This housing joins the air piston and the two jaws of a small sprue gripper at 5 to 60 °C; 2,000 are needed a year, within 40 × 20 mm across. Measured up from its jaw end, it holds 7.7 mm thick jaws on 3 mm pins at 12 mm, 10 mm either side of the axis, with tails that sweep, rollers included, up to 27.2 mm; a 3 mm stop pin on the axis at 12.5 mm; a pressed bush, 13.23 mm across, standing at 27.2 mm around a 9 mm rod that, at full stroke, tapers as a wedge from 25.1 mm, 20° a side, to its tip at 15 mm; a rubber-sealed 14 mm piston working below 49 mm, its underside unpressurised; and, at 52 mm, an inlet plug with a 30° conical collar under a lid with two M3 screws 21 mm apart. It must stand 8 bar and 200 N on each jaw pin, and take a 4 mm magnetic switch beside the piston.

I mill it from 6061-T6 bar, which keeps it light and lets cylinder and jaw bearings share one piece. At 30 × 17 × 52 mm it leaves 1.5 mm of wall in front of and behind the bore.

The bore is honed to 14.03 mm, because hard anodising closes it to 14 and gives the seal a hard track. A 30° cone at its mouth seats the collar and leads the seals in. The switch channel passes 1.0 mm from the pressurised part of the bore; as a tube of that wall, 8 bar gives 5.6 MPa. The channel's full diameter ends above the jaw slot, where it would otherwise leave almost no cheek.

The slot is 8 mm wide and 29.3 mm deep, open at both sides for the tails. Pivot holes are a slip fit in the front cheek and a press fit in the rear one, so pressing a pin can't squeeze the slot. I have all the pin holes plugged for anodising, so that they keep their reamed sizes: the 0.03 mm by which it closes the bore would bring the 3.01 mm slip holes to 2.98 mm, a press fit. The bush's seat is plugged too, or it would close from 13.2 to 13.17 mm and double the bush's interference to 0.06 mm. A 1.5 mm hole in the rear lets the space under the piston breathe.

CAD program (build123d, mm):

```python
"""Body."""

import math
from build123d import *

BODY_W = 30
BODY_T = 17
BODY_L = 52
BODY_CORNER_R = 3
BODY_CHAMFER = 0.5
EDGE = 0.3  # broken edges and lead-ins
SLOT_W = 8
SLOT_DEPTH = 29.3
SLOT_R = 2
PIVOT_X = 10
PIVOT_Z = 12
PIN_D = 3
PIN_HOLE_D = PIN_D - 0.02  # reamed, a press fit, in the rear cheek only; plugged for anodising
PIN_SLIP_D = PIN_D + 0.01  # reamed, a slip fit in the front cheek, so that pressing cannot close the slot; plugged for anodising
BORE_D = 14  # H7 once anodised
BORE_HONED_D = BORE_D + 0.03  # honed to Ra 0.2 before anodising
BORE_DEPTH = 21
BORE_LEAD = 0.9  # a cone that leads the seals in and seats the stem's collar
LEAD_ANGLE = 30
SEAT_D = 13.2  # H7, for the guide bush, which stands on its floor; plugged for anodising
SEAT_DEPTH = 24.8
PASS_D = 9.5  # room for the wedge in the cheeks
PASS_DEPTH = 29.5
VENT_D = 1.5  # the spring's room breathes through the rear
VENT_Z = 33.5
STOP_Z = 12.5  # the stop pin between the jaws, pressed into the rear cheek
GROOVE_X = 8
GROOVE_D = 4.3
GROOVE_SINK = 2.2  # its axis under the front face
GROOVE_L = 33  # to the centre of the mouth's round end
CHANNEL_L = 22.5  # the round channel ends above the jaw slot, which leaves the cheek its wall
GROOVE_POINT = 140  # the drill's point
MOUTH_W = 3
MOUTH_CHAMFER = 0.2
SCREW_X = 10.5
SCREW_D = 3
SCREW_PITCH = 0.5
TAP_DEPTH = 7.5
TAP_DRILL_DEPTH = 9.5
DRILL_POINT = 118
GROOVE_Y = GROOVE_SINK - BODY_T / 2
BORE_FLOOR = BODY_L - BORE_DEPTH


def point_length(d, angle=DRILL_POINT):
    """Length of a drill's point."""
    return d / 2 / math.tan(math.radians(angle / 2))


UP = (Align.CENTER, Align.CENTER, Align.MIN)
DOWN = (Align.CENTER, Align.CENTER, Align.MAX)


def lead_in(d, size=EDGE, angle=45):
    """The chamfer at a hole's mouth, to subtract: the face is z = 0, the hole runs down."""
    r = d / 2 + size * math.tan(math.radians(angle))
    return Solid.make_cone(r, d / 2, size, Plane((0, 0, 0), z_dir=(0, 0, -1)))


def drill_point(d, angle=DRILL_POINT):
    """The cone under a drilled hole, to subtract: the full diameter ends at z = 0."""
    return Solid.make_cone(d / 2, 0, point_length(d, angle), Plane((0, 0, 0), z_dir=(0, 0, -1)))


front, rear = Plane.XZ.offset(BODY_T / 2), (-Plane.XZ).offset(BODY_T / 2)
with BuildPart() as body:
    with BuildSketch(Plane.XZ) as outline:
        Rectangle(BODY_W, BODY_L, align=(Align.CENTER, Align.MIN))
        fillet(outline.vertices().group_by(Axis.Y)[0], BODY_CORNER_R)
    extrude(amount=BODY_T / 2, both=True)
    chamfer(body.faces().filter_by(Plane.XZ).edges(), BODY_CHAMFER)

    # jaw slot, which opens as a window in each side
    with BuildSketch(Plane.YZ):
        RectangleRounded(SLOT_W, 2 * SLOT_DEPTH, SLOT_R)
    extrude(amount=BODY_W / 2, both=True, mode=Mode.SUBTRACT)
    for side in (Plane.YZ, -Plane.YZ):
        with BuildSketch(side.offset(BODY_W / 2)):
            RectangleRounded(SLOT_W + 2 * EDGE, 2 * (SLOT_DEPTH + EDGE), SLOT_R + EDGE)
        extrude(amount=-EDGE, taper=45, mode=Mode.SUBTRACT)

    # pivot holes, in line through both cheeks
    for face, d in ((front, PIN_SLIP_D), (rear, PIN_HOLE_D)):
        with Locations(*[face.shift_origin((x, face.origin.Y, PIVOT_Z)) for x in (-PIVOT_X, PIVOT_X)]):
            Cylinder(d / 2, BODY_T / 2, align=DOWN, mode=Mode.SUBTRACT)
            add(lead_in(d), mode=Mode.SUBTRACT)

    # the stop pin's hole and the breather, both in the rear
    with Locations(rear.shift_origin((0, BODY_T / 2, STOP_Z))):
        Cylinder(PIN_HOLE_D / 2, BODY_T / 2, align=DOWN, mode=Mode.SUBTRACT)
        add(lead_in(PIN_HOLE_D), mode=Mode.SUBTRACT)
    with Locations(rear.shift_origin((0, BODY_T / 2, VENT_Z))):
        Cylinder(VENT_D / 2, BODY_T / 2, align=DOWN, mode=Mode.SUBTRACT)

    # cylinder, seat of the guide bush, and the wedge's way between the cheeks
    with Locations((0, 0, BODY_L)):
        Hole(BORE_HONED_D / 2, BORE_DEPTH)
        Hole(SEAT_D / 2, SEAT_DEPTH)
        Hole(PASS_D / 2, PASS_DEPTH)
        add(lead_in(BORE_HONED_D, BORE_LEAD, LEAD_ANGLE), mode=Mode.SUBTRACT)
    with Locations((0, 0, BORE_FLOOR)):
        add(lead_in(SEAT_D), mode=Mode.SUBTRACT)

    # tapped holes for the cap
    with Locations((-SCREW_X, 0, BODY_L), (SCREW_X, 0, BODY_L)):
        Hole(SCREW_D / 2, TAP_DEPTH)
        Hole((SCREW_D - SCREW_PITCH) / 2, TAP_DRILL_DEPTH)
        add(lead_in(SCREW_D), mode=Mode.SUBTRACT)
        with Locations((0, 0, -TAP_DRILL_DEPTH)):
            add(drill_point(SCREW_D - SCREW_PITCH), mode=Mode.SUBTRACT)

    # sensor groove: a drilled channel, opened by a ball-ended mouth
    end = BODY_L - GROOVE_L
    with Locations((GROOVE_X, GROOVE_Y, BODY_L - CHANNEL_L)):
        Cylinder(GROOVE_D / 2, CHANNEL_L, align=UP, mode=Mode.SUBTRACT)
        add(drill_point(GROOVE_D, GROOVE_POINT), mode=Mode.SUBTRACT)
    with BuildSketch(front):
        with Locations((GROOVE_X, BODY_L)):
            SlotCenterToCenter(2 * GROOVE_L, MOUTH_W, rotation=90)
    extrude(amount=-GROOVE_SINK, mode=Mode.SUBTRACT)
    with Locations((GROOVE_X, GROOVE_Y, end)):
        Cylinder(MOUTH_W / 2, GROOVE_L, align=UP, mode=Mode.SUBTRACT)
        Sphere(MOUTH_W / 2, rotation=(90, 0, 0), mode=Mode.SUBTRACT)
    with BuildSketch(front):
        with Locations((GROOVE_X, BODY_L)):
            SlotCenterToCenter(2 * GROOVE_L, MOUTH_W + 2 * MOUTH_CHAMFER, rotation=90)
    extrude(amount=-MOUTH_CHAMFER, taper=45, mode=Mode.SUBTRACT)

result = body.part
```
